Three closures on an exercise glove grip its loop-faced cloth: the wrist flap, a side strap and the long strap. One piece should serve all three.

- It is sewn to the inner face of each, flat on the cloth.
- The smallest seats leave 30 mm across the strap between the edge bindings (long strap), and 19.5 mm along it (side strap, folded back on itself with a 5 mm gap).
- A tug of 20 N along the strap must not open it.
- The wearer opens and closes it with one hand, twice a day.
- No sharp corner may catch on skin or clothing.
- 60,000 a year.

Since one patch must fit every seat, the smallest ones decide: 26 mm across the strap and 18 mm along it. That leaves 4 mm in all across the long strap and 1.5 mm in all along the side strap.

The area is 4.7 cm², so a 20 N tug loads the hooks with 4.3 N/cm² in shear. Whether worn hooks still hold that has to be tested. One hand opens it by peeling from an edge.

It is hook tape, 2 mm thick with its hooks, so 3 mm of the side strap's gap stays open. A steel-rule die cuts it as a plain rectangle with 2 mm corner radii, which leave no point to catch or lift. There are no holes; the needle makes its own.

CAD program (FreeCAD, mm):

```python
"""Hook patch."""

import FreeCAD as App
import Part
from FreeCAD import Vector

HOOK_W, HOOK_L, HOOK_T = 18, 26, 2

patch = Part.makeBox(HOOK_W, HOOK_L, HOOK_T, Vector(-HOOK_W / 2, -HOOK_L / 2, 0))
corners = [e for e in patch.Edges if abs(e.CenterOfMass.z - HOOK_T / 2) < 1e-6]

result = patch.makeFillet(2, corners)
Part.show(result)
```
